Wanted: a screw cap for the drone's spray tank, 200 a year. A gloved hand opens it at every refill, and it must stay tight when the drone tilts or brakes.

The neck is HDPE with an M110 x 3 outside thread over its top 24 mm. At its foot, 33 mm below the rim, is a flange 120 mm across and 3 mm thick, which the cap must not touch. A soft sponge ring, 110.8 mm outside, 96 mm inside and 3 mm thick, goes between cap and rim. It seals when squeezed to 2 mm, and must stay in the cap when that is off. Air enters through a push-in valve that needs a 6 mm hole in a 3 mm wall. Farm chemicals and sun; no pressure inside.

Polypropylene stands the chemicals and cuts cleanly. Plain grades turn brittle in the sun, so the bar must be black and UV-stabilised. For 200 a year I turn the cap from bar, and no threaded mould is needed.

The cap is 120 mm across and 30 mm high, with a 3 mm top that suits the valve. Inside, the first 6 mm below the top is relieved to 110.6 mm. The sponge is 0.2 mm larger, so it stays put there when the cap is off. The relief also gives the threading tool its run-out.

Below it come 21 mm of thread. With the sponge at 2 mm, 20 mm of this engages, between six and seven turns. That is slow to open, but a knock won't shake it off. The cap's edge then stops 5 mm above the neck's flange, so only the sponge sets how tight it goes.

For wet gloves, 18 shallow flutes run 20 mm down the outside. They are 1.2 mm deep and leave 3.8 mm of wall over the thread.

The part in FreeCAD (millimetres):

```python
"""Filler cap. z = 0 is the sponge's seat under the top, 2 mm above the neck's rim when the cap is closed; the top is up."""

import math

import FreeCAD as App
import Part
from FreeCAD import Vector

DOWN = Vector(0, 0, -1)
FILLER_THREAD = (110, 3)
FILLER_CAP = (120, 30, 3)


def section(points):
    """The half section, as (radius, height), of a piece that is round about Z."""
    corners = [Vector(r, 0, z) for r, z in points]
    return Part.Face(Part.makePolygon(corners + corners[:1]))


def drill(shape, points, way, d, depth):
    return shape.cut([Part.makeCylinder(d / 2, depth, p, way) for p in points])


def at_height(points, z):
    return [Vector(x, y, z) for x, y in points]


def circle_of(radius, count, start=0):
    angles = [math.radians(start + i * 360 / count) for i in range(count)]
    return [(radius * math.cos(a), radius * math.sin(a)) for a in angles]


CAP_FLUTE = (12, 1.2)
FILLER_FLUTES = 18
VENT_D = 6
size = FILLER_CAP
thread = FILLER_THREAD
flutes = FILLER_FLUTES
hole = VENT_D

(d, height, top), (major, pitch) = size, thread
cap = section([(hole / 2, top), (d / 2 - 1.5, top), (d / 2, top - 1.5), (d / 2, top - height), (major / 2, top - height), (major / 2, -2 * pitch), (major / 2 + 0.3, -2 * pitch),
               (major / 2 + 0.3, 0), (hole / 2, 0)]).revolve(Vector(0, 0, 0), Vector(0, 0, 1), 360)
cap = drill(cap, at_height(circle_of(d / 2 + CAP_FLUTE[0] / 2 - CAP_FLUTE[1], flutes), top), DOWN, CAP_FLUTE[0], height - 10)

result = cap.removeSplitter()
Part.show(result)
```
